The boom of a foundry manipulator is a welded box, 320 mm wide inside and tapering slightly in depth. A cross wall is wanted 600 mm from the shoulder, where the clear depth is 242.8 mm at the wall's narrower face. Two 20 mm ribs end against it, 75 to 95 mm each side of the middle, and bring part of a cylinder's force of up to 371 kN. A rectangular hose tube, 90 × 50 mm outside with the 90 mm along the boom's depth, must pass through and be held. Its centre is 58 mm toward the boom's back and 123 mm toward one side, from the middle of the wall. Twenty a year.

The wall has to hold the box square and pass the ribs' force on to the boom's sides. I make it a full plate, 320 × 242.8 mm, so that all four edges can be welded. It is sized for the narrower face, as the box tapers.

The only opening is a window of 90.2 × 50.2 mm with 6 mm corners. That gives the tube 0.1 mm all round, a gap a fillet weld bridges, and the tube then stiffens the opening. About 12 mm of plate remains between the window and the boom's side. Toward the nearer rib only 2.9 mm remains, and a fillet of 0.7 × 12 = 8.4 mm has no room there. So I ask the rib's designer for a 45° bevel through its 20 mm, from its inner side, along the window's 90 mm and 5 mm beyond each end, 100 mm in all. There the rib is welded through from that side alone, and the tube is welded on the wall's other face.

S355 plate 12 mm thick is cut in one operation, with no bending or machining. Rolled tube may be 1% over size, 90.9 mm, or under, 89.1 mm. A window cut for the largest would leave 0.9 mm on each side of the smallest, too wide for the fillet of 0.7 × 3 = 2.1 mm on the tube's 3 mm wall. So the window is cut close, and dressed with a grinder where its tube binds. The model shows it as cut, since the dressing follows each tube, and leaves out the welds.

The part in build123d (millimetres):

```python
"""Lower diaphragm."""

import math
from build123d import *

BOOM = 1700
WELD_GAP = 0.1  # the cut window is dressed to take the hose tube, and the fillet weld bridges what is left
BOOM_IN = 160
BOOM_FLANGE = 20
BOOM_FOOT = 145
BOOM_TOP = 135
BOOM_WALLS = (600, 1240)
DIAPHRAGM_T = 12
GUIDE, GUIDE_WALL, GUIDE_AT = (90, 50), 3, (58, 123)  # made-up hoses, 35 over their nuts, are pushed through this tube


def half_depth(along, length, root, end):
    """Of a web that tapers from one round to another."""
    taper = (root - end) / length
    return (root - taper * along) / math.sqrt(1 - taper ** 2)


def boom_half(along):
    return half_depth(along, BOOM, BOOM_FOOT, BOOM_TOP)


def diaphragm_half(along):
    return round(boom_half(along + DIAPHRAGM_T) - BOOM_FLANGE - WELD_GAP / 2, 1)


along = BOOM_WALLS[0]

half = diaphragm_half(along)
with BuildPart() as piece:
    with BuildSketch():
        Rectangle(2 * half, 2 * BOOM_IN)
        with Locations(GUIDE_AT):  # 2.9 from the nearer rib, which is welded from its inner side here
            RectangleRounded(GUIDE[0] + 2 * WELD_GAP, GUIDE[1] + 2 * WELD_GAP, 2 * GUIDE_WALL, mode=Mode.SUBTRACT)
    extrude(amount=DIAPHRAGM_T)

result = piece.part
```
